A robot arm stands on a deck plate by this part, which also houses its first drive; with the origin in the middle of the mounting face, the plate offers M8 threads at ±61, ±61 and two Ø6 dowels, 8 mm high, on a Ø162 circle at 57° and 237°, inside a 162 mm square window. The drive has a Ø110 flange, a Ø86 pilot 12 mm long, eight M5 screws on Ø100, a fixed front 51 mm above its seat and an output face at 52 mm; it reaches 113 mm below the seat with its plugs and leads, and turns a Ø116 link that starts at height 179. Two M20 × 1.5 cable sockets with 28 mm collars belong on the −y side at height 22 and the +x side at 38; a hard stop tilts the arm with 204 Nm, and 120 are made a year.

The drive hangs inside, so the foot is a hollow column that ends 1 mm under the turning link, at 178 mm. Its seat lies at 127 mm, which leaves room below the leads.

I sand cast it in A356 round a single core. The cored room is 128 mm wide, so cables can pass beside the 86 mm drive. The wall is 8 mm at the bottom and about 6 under the seat. Stress hardly matters: 204 Nm gives some 2 MPa at the bottom. The collar round the drive's flange is only 2.7 mm thick, but the load enters at the seat below it.

The flange is 150 mm square and 18 mm thick. When the arm tilts across a diagonal, one M8 screw takes 204/0.173 = 1,180 N. One dowel gets a reamed hole and the other a slot, so their distance needn't be exact. The sockets sit on cast pads, spot-faced to give their collars a flat seat.

The part in FreeCAD (millimetres):

```python
"""Foot."""

import math
import FreeCAD as App
import Part
from FreeCAD import Vector

Z = Vector(0, 0, 1)
PIN_LEAD_IN = 0.4  # the chamfer at the mouth
SLOT_PLAY, SLOT_TRAVEL = 0.05, 1.5  # a dowel's room across and along its slot


def polar(radius, angle, z=0):
    return Vector(radius * math.cos(math.radians(angle)), radius * math.sin(math.radians(angle)), z)


def spin(points):
    """Revolves rows (diameter, z, fillet) about the z axis."""
    flat, corners, edges = [Vector(p[0] / 2, 0, p[1]) for p in points], [], []
    for k, p in enumerate(points):
        corner = flat[k]
        if len(p) < 3:
            corners.append([corner])
            continue
        radius = p[2]
        a = (flat[k - 1] - corner).normalize()
        b = (flat[(k + 1) % len(flat)] - corner).normalize()
        half = a.getAngle(b) / 2
        reach = radius / math.tan(half)
        middle = corner + (a + b).normalize() * (radius / math.sin(half) - radius)
        corners.append([corner + a * reach, middle, corner + b * reach])
    for k, corner in enumerate(corners):
        if len(corner) == 3:
            edges.append(Part.Arc(*corner).toShape())
        edges.append(Part.makeLine(corner[-1], corners[(k + 1) % len(corners)][0]))
    return Part.Face(Part.Wire(edges)).revolve(Vector(0, 0, 0), Z, 360)


def outline(arcs):
    """Joins arcs, in order, with straight lines."""
    edges = []
    for k, arc in enumerate(arcs):
        following = arcs[(k + 1) % len(arcs)]
        edges += [arc, Part.makeLine(arc.Vertexes[-1].Point, following.Vertexes[0].Point)]
    return Part.Wire(edges)


def rounded_rectangle(length, width, radius, z=0):
    x, y = length / 2 - radius, width / 2 - radius
    centres = [(x, y), (-x, y), (-x, -y), (x, -y)]
    return outline([Part.makeCircle(radius, Vector(cx, cy, z), Z, 90 * k, 90 * k + 90) for k, (cx, cy) in enumerate(centres)])


def slot_overall(length, width, z=0):
    x = (length - width) / 2
    return outline([
        Part.makeCircle(width / 2, Vector(x, 0, z), Z, -90, 90),
        Part.makeCircle(width / 2, Vector(-x, 0, z), Z, 90, 270),
    ])


def drafted_pad(length, width, radius, height, taper=1.5):
    inset = height * math.tan(math.radians(taper))
    low = rounded_rectangle(length, width, radius)
    high = rounded_rectangle(length - 2 * inset, width - 2 * inset, radius - inset, height)
    return Part.makeLoft([low, high], True, True)


# size 25 module
OD, PCD, BOLT, HEIGHT, PILOT, LAND, NECK = 110, 100, 5, 51, 86, 12, 116
POCKET_PLAY = 0.6

FOOT_SQUARE, FOOT_FLANGE, FOOT_D, FOOT_STEP, FOOT_TOP, FOOT_BOLTS = 150, 18, 144, 154, 178, 122
FOOT_SCREW_CLEAR = 9
FOOT_PORT_Z, FOOT_PORT, FOOT_SPOT = 22, 20, 30
FOOT_PORTS = [(turn, FOOT_PORT_Z + lift) for turn, lift in ((0, 0), (90, 16))]
FOOT_PIN, FOOT_PIN_DEPTH, FOOT_PIN_PCD, FOOT_PIN_ANGLE = 6, 10, 162, 57  # one dowel stands in a hole, the other in a slot


def foot_skin():
    flange = drafted_pad(FOOT_SQUARE, FOOT_SQUARE, 10, FOOT_FLANGE)
    body = spin([(0, 0), (FOOT_D, 0), (FOOT_D - 6, FOOT_STEP, 7), (NECK + 1, FOOT_STEP + 4, 3), (NECK, FOOT_TOP), (0, FOOT_TOP)])
    pads = []
    for turn, z in FOOT_PORTS:
        pad = drafted_pad(40, 24, 4, z + 19)
        pad.translate(Vector(0, 8 - FOOT_SQUARE / 2, 0))
        pad.rotate(Vector(0, 0, 0), Z, turn)
        pads.append(pad)
    return flange.fuse([body] + pads).removeSplitter()


def foot_room():
    """The room inside, with the pocket, the shoulder and the H7 pilot bore."""
    pocket, seat = OD + POCKET_PLAY, FOOT_TOP - HEIGHT
    land = seat - LAND
    return spin([
        (0, 0), (FOOT_D - 16, 0), (FOOT_D - 16, land, 8), (PILOT, land),
        (PILOT, seat - 0.5), (PILOT + 1, seat), (pocket, seat),
        (pocket, FOOT_TOP - 0.5), (pocket + 1, FOOT_TOP), (0, FOOT_TOP),
    ])


def foot_holes():
    """Threads are plain, at the major diameter."""
    holes = []
    for i in (-1, 1):
        for j in (-1, 1):
            at = Vector(i * FOOT_BOLTS / 2, j * FOOT_BOLTS / 2, -1)
            holes.append(Part.makeCylinder(FOOT_SCREW_CLEAR / 2, FOOT_FLANGE + 2, at))
    for k in range(8):
        at = polar(PCD / 2, 22.5 + 45 * k, FOOT_TOP - HEIGHT - LAND - 1)
        holes.append(Part.makeCylinder(BOLT / 2, LAND + 2, at))
    for turn, z in FOOT_PORTS:
        at = Vector(0, -FOOT_SQUARE / 2 - 1, z)
        spot = Part.makeCylinder(FOOT_SPOT / 2, 5, at, Vector(0, -1, 0))
        port = Part.makeCylinder(FOOT_PORT / 2, 14, at, Vector(0, 1, 0))
        for hole in (spot, port):
            hole.rotate(Vector(0, 0, 0), Z, turn)
            holes.append(hole)
    return holes


def pin_hole():
    sink = FOOT_PIN + 2 * PIN_LEAD_IN
    hole = spin([
        (0, -0.3), (sink + 0.6, -0.3), (FOOT_PIN, PIN_LEAD_IN),
        (FOOT_PIN, FOOT_PIN_DEPTH), (0, FOOT_PIN_DEPTH + 0.3 * FOOT_PIN),
    ])
    hole.translate(polar(-FOOT_PIN_PCD / 2, FOOT_PIN_ANGLE))
    return hole


def pin_slot():
    """For a dowel that only clocks a piece: the slot points at the fit that centres it, so their distance is free."""
    length, width = FOOT_PIN + SLOT_TRAVEL, FOOT_PIN + SLOT_PLAY
    plan = slot_overall(length, width, PIN_LEAD_IN)
    slot = Part.Face(plan).extrude(Vector(0, 0, FOOT_PIN_DEPTH - PIN_LEAD_IN))
    mouth = Part.makeLoft([slot_overall(length + 2 * PIN_LEAD_IN, width + 2 * PIN_LEAD_IN), plan], True, True)
    for shape in (slot, mouth):
        shape.translate(Vector(FOOT_PIN_PCD / 2, 0, 0))
        shape.rotate(Vector(0, 0, 0), Z, FOOT_PIN_ANGLE)
    return [slot, mouth]


foot = foot_skin().cut(foot_room())
foot = foot.cut(foot_holes() + [pin_hole()])
for tool in pin_slot():
    foot = foot.cut(tool)

result = foot.removeSplitter()
Part.show(result)
```
